Three lasers of 50 to 100 mW and a liquid-filled flow cell stand on an aluminium plate under an instrument's lid. They need a cover that lets no laser light out when users open the lid. Origin: the flow cell's axis on the plate's top; x right, y back.
- Contents: x -189 to 71, y -45 to 107, up to 37 mm high.
- Cables and fibres leave down through the plate, within that area. So does leaked liquid, by a drain hole.
- Plate: front edge y = -63, back edge y = 123, left edge x = -225.
- M4 threads in the plate at x = -207 and 84, y = -17 and 85.
- Detectors stand from x = 91 rightward. The deck's underside is 44 mm above the plate.
- Removal only with a tool, by a technician.
- 400 a year. Hard tools longer than about 250 mm can't be paid for.

Light escapes at seams and openings, so the cover is one closed shell. Everything that leaves goes through the plate, and the only holes are those for four M4 screws.

With its flange it is 303 mm long, too long for an injection tool here. It is vacuum-formed from black PC-ABS sheet in a simple hollow tool, with a nominal wall of 2 mm. The sides lean 3° to release, and the upright corners have a 12 mm radius so the sheet isn't drawn too thin.

The inside is 39 mm high, 2 mm above the tallest part. The outside is 41 mm, 3 mm below the deck.

A flat flange, 14 mm wide at the ends and 10 mm along the long sides, is skimmed after forming to lie close on the plate. It stops 1 mm short of the detectors. The long sides have no screws between their ends, so light leakage there is to be tested.

The shell also keeps in a spray from the flow cell, and the plate's drain hole lies inside it.

CAD program (build123d, mm):

```python
"""Laser cover. Black, seamless and screwed down: it shuts in lasers, beams and flow cell, and turns a leak toward the drain.

Here the flow cell's axis stands at x = 5, y = 55; z = 0 is the plate's top."""

from build123d import *

TOP = (Align.CENTER, Align.CENTER, Align.MAX)
UP = (0, 0, 1)
CUT = Mode.SUBTRACT
CLEAR = {3: 3.4, 4: 4.5}
GAP = 0.5
GUARD, GUARD_H, GUARD_WALL, GUARD_FLANGE = (-194, 81, 2, 168), 41, 2, (14, 10)  # the laser cover
GUARD_SCREWS = [Pos(x, y, GUARD_WALL) for x in (GUARD[0] - 8, GUARD[1] + 8) for y in (38, 140)]


def drill(places, d, depth):
    with Locations(*places):
        Cylinder(d / 2, depth, align=TOP, mode=CUT)


def block(x0, x1, y0, y1, z0, z1, mode=Mode.ADD):
    with Locations((x0, y0, z0)):
        Box(x1 - x0, y1 - y0, z1 - z0, align=Align.MIN, mode=mode)


def rounded(*corners):
    """An outline through corners (x, y) or (x, y, radius), anticlockwise."""
    with BuildSketch() as plan:
        Polygon(*[corner[:2] for corner in corners])
        for x, y, r in (corner for corner in corners if len(corner) > 2):
            fillet(plan.vertices().sort_by_distance((x, y, 0))[0], r)
    return plan.sketch


def oblong(x0, x1, y0, y1, r):
    return rounded((x0, y0, r), (x1, y0, r), (x1, y1, r), (x0, y1, r))


def inset(outline, amount):
    with BuildSketch() as plan:
        add(outline)
        if amount:
            offset(amount=-amount)
    return plan.sketch


def prism(outline, z0, z1, draft=0, edge=0, plane=Plane.XY):
    """The outline, drawn at z0, carried up or down to z1; it narrows by the draft, and its far edge is rounded."""
    with BuildPart() as body:
        extrude(outline, abs(z1 - z0), dir=UP, taper=draft)
        if edge:
            fillet(body.faces().sort_by(Axis.Z)[-1].edges(), edge)
    return plane * Pos(0, 0, z0) * (body.part if z1 > z0 else body.part.mirror(Plane.XY))


def guard_form(t):
    (x0, x1, y0, y1), (x, y) = GUARD, GUARD_FLANGE
    with BuildPart() as form:
        block(x0 - x, x1 + x, y0 - y, y1 + y, -1, GUARD_WALL - t)
        add(prism(inset(oblong(*GUARD, 12), t), -GAP, GUARD_H - t, 3, 5 - t))
        fillet(form.faces().filter_by(Plane.XY).sort_by(Axis.Z)[1].inner_wires()[0].edges(), 2 + t)
    return form.part


with BuildPart() as cover:
    add(guard_form(0))
    add(guard_form(GUARD_WALL), mode=CUT)
    drill(GUARD_SCREWS, CLEAR[4], GUARD_WALL)

result = cover.part
```
